A gearbox in a toy car's nose spins the front wheel beam; this lid closes it onto a lower tub along the plane of its shafts. Datum is the point where spin axis and front wheel axis cross, with x forward and y left. The spin shaft lies at y = 0, 4.5 mm across at the front wall (x = -7) and 4 mm from x = -14.9 back to -54.9. A motor lies at y = 14, 24 mm high and 18.3 wide, from x = -23.5 back to -50.5, with terminals behind. A 2 mm gear pin at y = -14 runs from -7 to -25. Gears reach 12.4 mm above the seam at y = 0 and 10.6 at y = -14. Lamps of 3 mm face outward at y = ±29, x = -16.5.

Tub screws stand at (-11.3, ±23.2), (-29.5, -5.7) and (-48, -5.7). The front tyres sweep past 39 mm from the spin axis. The beam turns just ahead of the lid and reaches back to x = -5.6. A knock bends the shaft with 2.2 N m. 100,000 a year.

With the shafts on the seam, everything drops into the tub and the lid closes over it. The lid is an ABS moulding whose half bores complete the bearings, so no separate bushes are needed.

- **Bearings:** front wall, bulkhead and rear wall. The first two are 16 mm apart, so the knock puts up to 2200/16 = 140 N on them. The front wall is therefore thickened by a round collar, and the bulkhead to 2.3 mm with a screw close by.
- **Shape:** 1.4 mm walls follow motor and gears, in a hump of 14.3 mm radius and two lamp lobes 12.4 mm high. All of it stays inside the tyres' path.
- **Ribs:** some cradle the motor and stop its rear end. Two more stand 0.15 mm behind the rims of the large gears, with ramps that lead them in.
- **Screws:** sunk in wells, each clamping 1.4 mm of plastic.

The slot for the motor's leads has sides that lean 4 degrees, because the mould halves shut on each other there.

CAD program (CadQuery, mm):

```python
"""Nose lid."""

from math import radians, tan
import cadquery as cq

WALL = 1.4
DRAFT, DEEP_DRAFT, PIN_DRAFT = 1, 0.6, 0.8
SHUT_DRAFT = 4  # sides of a notch, where the halves of the mould shut on each other
ROUND = WALL / 2
ROOT = 0.35
GAP = 0.15  # between mouldings that only meet
SPIN_SHAFT_D = 4
PIN_D = 2
GEAR_PLAY = 0.15
CLEAR_D = 2.5
WELL_D = 4.9
MODULE = 0.5
PINION_T = 8
IDLER_T = 48
IDLER_STEPS = (3.2, 5.7, 6.4)
SPIN_LAY_STEPS = (6.5, 9.2)
MOTOR_D, MOTOR_FLATS, MOTOR_L, MOTOR_CAP = 24, 18.3, 27, 5
MOTOR_BOSS_D = 6.2
MOTOR_TAB_X = 8
NOSE_FRONT, LOBE_R, LOBE_Y, LOBE_H, LAMP_Y = -7, 9.5, 31, 12.4, 29
LOBE_X = NOSE_FRONT - LOBE_R
HUMP_R, HUMP_FRONT, HUMP_REAR, HUMP_LEFT, HUMP_RIGHT = 14.3, -14.5, -54.9, 24.8, -9.5
SPIN_Y = MODULE * (PINION_T + IDLER_T) / 2  # motor on the left, lay pin on the right
BULKHEAD_X, BEARING_W, JOURNAL_D, SPIN_MOTOR_X = -22.2, 2.3, 4.5, -23.5
IDLER_X = -15.05
LAY_X = -8.75
LAY_PIN_X = -7
LAY_PIN_L = 18
LID_SCREWS = ((-11.3, 23.2), (-11.3, -23.2), (-48, -5.7), (-29.5, -5.7))
LAMP_LEAD_Y = 26.4
NECK_R = 12.3
NECK_X = -5.6
SIDES = (-1, 1)


def pin(d, z0, z1, at=(0, 0), draft=DRAFT):
    """A round boss or core pin, d across at z0, that narrows toward z1; a negative draft widens it."""
    length = z1 - z0
    return cq.Solid.makeCone(d / 2, d / 2 - length * tan(radians(draft)), length, cq.Vector(*at, z0), cq.Vector(0, 0, 1))


def bore(d, start, way, length):
    return cq.Solid.makeCylinder(d / 2, length, cq.Vector(*start), cq.Vector(*way))


def drafted(wire, z0, z1, inset=0.0, draft=DRAFT):
    """A flat outline, drawn in by inset, as a solid from z0 that narrows toward z1."""
    lean = (z1 - z0) * tan(radians(draft))
    ends = [(wire.offset2D(-k, "intersection")[0] if k else wire).translate(cq.Vector(0, 0, z)) for z, k in ((z0, inset), (z1, inset + lean))]
    return cq.Workplane(obj=cq.Solid.makeLoft(ends, True))


def rib(x0, x1, y0, y1, z0, z1, draft=DRAFT):
    """A rib or pad with its root at z0."""
    length, width, lean = abs(x1 - x0), abs(y1 - y0), (z1 - z0) * tan(radians(draft))
    return (
        cq.Workplane(origin=((x0 + x1) / 2, (y0 + y1) / 2, z0))
        .rect(length, width)
        .workplane(offset=z1 - z0)
        .rect(length - 2 * lean, width - 2 * lean)
        .loft(ruled=True)
    )


def is_ridge(solid, edge):
    """Whether an edge of a solid is a sharp ridge."""
    middle = edge.positionAt(0.5)
    a, b = (face.normalAt(middle) for face in solid.Faces() if any(edge.isSame(e) for e in face.Edges()))
    return a.getAngle(b) > radians(20) and not solid.isInside(middle + (a - b).normalized() * 0.05)


def off_level(edge):
    """Whether an edge leaves the seam, on which a room is open."""
    return abs(edge.Center().z) > 0.1


def nose_lobes(wall):
    slot = cq.Workplane(origin=(LOBE_X, 0, 0)).slot2D(2 * LOBE_Y, 2 * LOBE_R, 90).val()
    return drafted(slot, 0, LOBE_H - wall, wall)


def nose_arch(wall):
    height = 2 * (HUMP_R - wall)
    return (
        cq.Workplane("YZ", origin=(HUMP_FRONT + 1, SPIN_Y / 2, 0))
        .slot2D(SPIN_Y + height, height)
        .extrude(HUMP_REAR - HUMP_FRONT - 2)
    )


def nose_hump(wall):
    points = [(HUMP_FRONT, -HUMP_R - 1), (HUMP_FRONT, HUMP_LEFT), (HUMP_REAR, HUMP_LEFT), (HUMP_REAR, HUMP_RIGHT),
              (LOBE_X - 7.5, HUMP_RIGHT), (LOBE_X - 7.5, -HUMP_R - 1)]
    plan = cq.Workplane().polyline(points).close().val()
    return nose_arch(wall).intersect(drafted(plan, 0, HUMP_R + 1, wall))


def nose_body():
    """The lamp lobes and the hump over motor and idler, above the seam."""
    return nose_hump(0).union(nose_lobes(0))


def round_ridges(room):
    solid = room.val()
    return room.edges().filter(lambda e: off_level(e) and is_ridge(solid, e)).fillet(ROUND)


def cut_web(room, web):
    """Cuts a web out of the room and rounds its roots, the edges that neither of them had before."""
    old = cq.Compound.makeCompound(room.edges().vals() + web.edges().vals())

    def is_root(edge):
        return off_level(edge) and old.distance(cq.Vertex.makeVertex(*edge.positionAt(0.5).toTuple())) > 1e-3

    return room.cut(web).edges().filter(is_root).fillet(ROOT)


def nose_room():
    """The room inside, on both sides of the bulkhead, with its corners and the roots of its ribs rounded."""
    bulkhead = rib(BULKHEAD_X, BULKHEAD_X - 1.15, -SPIN_Y - 2, LOBE_Y, 0, HUMP_R, -0.5)
    rooms = nose_hump(WALL).cut(bulkhead)
    behind, ahead = round_ridges(rooms.solids("<X")), round_ridges(rooms.solids(">X"))
    bearing = rib(BULKHEAD_X - 0.5, BULKHEAD_X - BEARING_W, HUMP_RIGHT, 4, 0, HUMP_R, -0.5)  # middle bearing of the spin shaft
    cradles = [rib(x, x + 1.1, 3.4, HUMP_LEFT, 0, HUMP_R, -0.5) for x in (SPIN_MOTOR_X - 5, SPIN_MOTOR_X - MOTOR_L + MOTOR_CAP + 2)]
    stops = [rib(HUMP_REAR, SPIN_MOTOR_X - MOTOR_L - 0.3, y - 0.55, y + 0.55, 0, HUMP_R, -0.5) for y in (SPIN_Y - 6, SPIN_Y + 6)]  # behind the motor
    for web in (*cradles, *stops, bearing):
        behind = cut_web(behind, web)
    lobes = (
        nose_lobes(WALL)
        .faces(">Z").edges().fillet(ROUND)
        .cut(bulkhead)
        .cut(rib(HUMP_REAR, BULKHEAD_X - 0.5, HUMP_RIGHT + 1, LOBE_Y, 0, HUMP_R, 0))
    )
    return behind.union(ahead).union(lobes)


def nose_seats():
    """Half bores along the seam: spin shaft, lay pin, lamps and their leads."""
    return [bore(SPIN_SHAFT_D + GEAR_PLAY, (10, 0, 0), (-1, 0, 0), 80), bore(JOURNAL_D + GEAR_PLAY, (0, 0, 0), (-1, 0, 0), 12),
            bore(PIN_D + 0.04, (LAY_PIN_X + GAP, -SPIN_Y, 0), (-1, 0, 0), LAY_PIN_L + 2 * GAP),
            *(bore(2, (LOBE_X - 3, side * LAMP_LEAD_Y, 0), (-1, 0, 0), 9) for side in SIDES),
            *(bore(d, (LOBE_X, side * (LAMP_Y - 1), 0), (0, side, 0), length) for d, length in ((3.1, 20), (3.9, 2.05)) for side in SIDES)]


def thrust_rib(face, y, z):
    """It stands behind a gear's rim from the height z on, clear of the gate on the hub; its ramp leads the gear in."""
    side = (
        cq.Workplane("XZ")
        .polyline([(BULKHEAD_X - 0.5, z - 3), (face - GAP - 0.05, z), (face - GAP, HUMP_R), (BULKHEAD_X - 0.5, HUMP_R)])
        .close()
        .extrude(60, both=True)
    )
    return side.intersect(rib(HUMP_REAR, 0, y - 0.5, y + 0.5, 0, HUMP_R, -0.5))


def nose_half(screw_boss_d):
    """Tub and lid are mirror images in what they share: walls, bulkhead, motor cradle and half bearings."""
    room = nose_room()
    for web in (
        thrust_rib(IDLER_X - IDLER_STEPS[1], 0, 9),
        thrust_rib(LAY_X - SPIN_LAY_STEPS[-1], -SPIN_Y, 7),
        rib(BULKHEAD_X - 0.5, LOBE_X - LOBE_R, -SPIN_Y - 1.9, HUMP_RIGHT + 1, 0, HUMP_R, -0.5),  # seat of the lay pin
        *(pin(screw_boss_d, 0, HUMP_R, at, -PIN_DRAFT) for at in LID_SCREWS),
        *(rib(x, NOSE_FRONT, y - 0.6, y + 0.6, 0, HUMP_R, -0.5) for x, y in LID_SCREWS[:2]),  # each boss is tied to the nearest wall
        *(rib(x - 0.6, x + 0.6, y, HUMP_RIGHT, 0, HUMP_R, -0.5) for x, y in LID_SCREWS[2:]),
    ):
        room = room.cut(web)

    half = nose_body()
    for d, y in ((2 * NECK_R - 0.2, 0), (6, -SPIN_Y)):  # collar behind the beam, and the pad that deepens the lay pin's seat
        half = half.union(rib(-20, NECK_X - 0.6, -20, 20, 0, 20).intersect(bore(d, (NOSE_FRONT - 0.9, y, 0), (1, 0, 0), 3)))
    half = half.cut(room)
    flat = MOTOR_FLATS / 2 + 0.13
    motor = rib(-60, 0, SPIN_Y - flat, SPIN_Y + flat, 0, 15, DEEP_DRAFT).intersect(
        bore(MOTOR_D + 0.1, (SPIN_MOTOR_X - 2, SPIN_Y, 0), (-1, 0, 0), MOTOR_L - 3)
    )
    half = half.cut(motor).cut(bore(MOTOR_BOSS_D + 0.05, (BULKHEAD_X + 1, SPIN_Y, 0), (-1, 0, 0), 3))
    for seat in nose_seats():
        half = half.cut(seat)
    return half


def motor_lead_slot():
    return rib(HUMP_REAR - 2, HUMP_REAR + WALL + 1.2, SPIN_Y - 5, SPIN_Y + 2, 0, MOTOR_TAB_X + 1.5, SHUT_DRAFT)


lid = nose_half(WELL_D + 2.2)
for at in LID_SCREWS:
    lid = lid.cut(bore(CLEAR_D, (*at, 0), (0, 0, 1), WALL)).cut(pin(WELL_D - 0.3, WALL, HUMP_R + 1, at, -DEEP_DRAFT))
lid = lid.cut(motor_lead_slot())

result = lid
```
